One axle carries a prosthetic ankle: a fork on the shank, the foot's two cheeks outside it, and a crown gear with its moment arm in the middle. Zero is the middle plane, with the inner side positive, in mm.

Plain bushes of 12 bore sit in the fork from 15.5 to 23.5 on both sides, and in the cheeks from 25.5 to 31.5. Crown and arm fill −14 to +3 and press on the axle with about 8.5 kN at full torque: 6 from the gear's teeth, and the rest from the links that pull on the arm, nearly the same way. The axle must turn with the arm, which has an M4 set screw at zero.

Each end also drives an angle sensor. The boards face it at +33 and −36.7, and want a 6 × 2.5 magnet 2 to 2.5 away, kept off any steel by an aluminium cup 9 across and 4 long. We need three a year.

I take the 8.5 kN as spread over crown and arm, between fork bushes whose middles are 39 apart. That bends the axle with about 60 N m. The links' share, about 2.5 kN, comes back from the foot through the cheeks, whose bushes have their middles 9 outside the fork's, and adds up to 11 N m. Together that is up to 71 N m, or about 450 MPa at the section with the set screw's flat. So it is 42CrMo4, bought quenched and tempered, not annealed. It then yields at 750 MPa or more, and can be used as sold, without heat treatment that would bend a slim shaft.

It is one plain diameter, turned to 11.98 for the bushes, so it slides in from the side through fork and gear, and the cheeks then go on its ends. Ends at +31 and −34.2 put the magnets 2 and 2.5 from their boards. A seat 9 across and 4 deep in each end takes the magnet's cup and leaves a wall of 1.5, outside the heavily bent part.

The flat lies 5.2 from the axis and is 10 long. It gives the set screw a square landing, and any burr stays below the round that has to pass the bushes.

The model, in build123d:

```python
"""Ankle axle."""

from math import acos, atan2, cos, hypot, pi, sin
from build123d import *

AXLE_D = 12
MAGNET_CUP = (9, 4)
LEAD_IN = 0.4
F7 = 0.02
AXLE_FLAT = 5.2
FLAT_L = 10
ANKLE_AXLE = (-34.2, 31)
X, Y, Z = Vector(1, 0, 0), Vector(0, 1, 0), Vector(0, 0, 1)


def level(z):
    return Plane.XY.offset(z)


def facing(point, out):
    """The place of a part whose own z looks along out."""
    return Plane(origin=point, x_dir=Y if abs(out.X) > 0.9 else (X - out * out.X).normalized(), z_dir=out).location


def wrap(circles):
    """The outline of a band drawn counter-clockwise round circles (u, v, r); it passes a negative radius as a hollow."""
    spans = []
    for (u0, v0, r0), (u1, v1, r1) in zip(circles, circles[1:] + circles[:1]):
        out = atan2(v1 - v0, u1 - u0) - acos((r0 - r1) / hypot(u1 - u0, v1 - v0))
        spans.append((out, (u0 + r0 * cos(out), v0 + r0 * sin(out)), (u1 + r1 * cos(out), v1 + r1 * sin(out))))
    with BuildSketch(mode=Mode.PRIVATE) as sketch:
        with BuildLine():
            for (u, v, r), (before, _, start), (after, end, onward) in zip(circles, spans[-1:] + spans, spans):
                turn = (after - before) % (2 * pi) if r > 0 else -((before - after) % (2 * pi))
                if r and 1e-6 < abs(turn) < 2 * pi - 1e-6:
                    ThreePointArc(start, (u + r * cos(before + turn / 2), v + r * sin(before + turn / 2)), end)
                Line(end, onward)
        make_face()
    return sketch.sketch


def corners(points):
    """A counter-clockwise polygon of (u, v, corner radius)."""
    circles = []
    for a, b, c in zip(points[-1:] + points, points, points[1:] + points[:1]):
        come, go = atan2(b[1] - a[1], b[0] - a[0]), atan2(c[1] - b[1], c[0] - b[0])
        turn = (go - come + pi) % (2 * pi) - pi
        r, inward = b[2] if turn > 0 else -b[2], come + turn / 2 + pi / 2
        circles.append((b[0] + r / cos(turn / 2) * cos(inward), b[1] + r / cos(turn / 2) * sin(inward), r))
    return wrap(circles)


def block(u0, u1, v0, v1, r=0):
    return corners([(u0, v0, r), (u1, v0, r), (u1, v1, r), (u0, v1, r)])


def plate(outline, plane, thickness, mode=Mode.ADD):
    extrude(plane * outline, amount=abs(thickness), dir=plane.z_dir * (1 if thickness > 0 else -1), mode=mode)


def spun(profile):
    """The solid of a half section of (radius, z), turned about z."""
    with BuildPart(mode=Mode.PRIVATE) as part:
        with BuildSketch(Plane.XZ):
            Polygon(*[p for p, q in zip(profile, profile[1:] + profile[:1]) if p != q], align=None)
        revolve(axis=Axis.Z)
    return part.part


def shaft(*steps, lead=LEAD_IN):
    """A stepped round along z, steps as (diameter, from, to), with both ends chamfered."""
    line = [(d / 2, z) for d, z0, z1 in steps for z in (z0, z1)]
    (r0, z0), (r1, z1) = line[0], line[-1]
    add(spun([(0, z0), (r0 - lead, z0), (r0, z0 + lead), *line[1:-1], (r1, z1 - lead), (r1 - lead, z1), (0, z1)]))


def holes(points, out, *steps, lead=0, far=0):
    """Holes from the face that looks along out; steps as (diameter, depth); lead and far chamfer the two mouths."""
    line = [(d / 2, -z) for (d, depth), (_, start) in zip(steps, ((0, 0), *steps)) for z in (start, depth)]
    (r0, _), (r1, z1) = line[0], line[-1]
    tool = spun([(0, 0), (r0 + lead, 0), (r0, -lead), *line[1:-1], (r1, z1 + far), (r1 + far, z1), (0, z1)])
    with Locations(*[facing(p, out) for p in points]):
        add(tool, mode=Mode.SUBTRACT)


with BuildPart() as part:
    shaft((AXLE_D - F7, *ANKLE_AXLE))
    holes([(0, 0, ANKLE_AXLE[1])], Z, MAGNET_CUP)
    holes([(0, 0, ANKLE_AXLE[0])], -Z, MAGNET_CUP)
    plate(block(AXLE_FLAT, AXLE_D, -AXLE_D, AXLE_D), level(-FLAT_L / 2), FLAT_L, Mode.SUBTRACT)

result = part.part
```
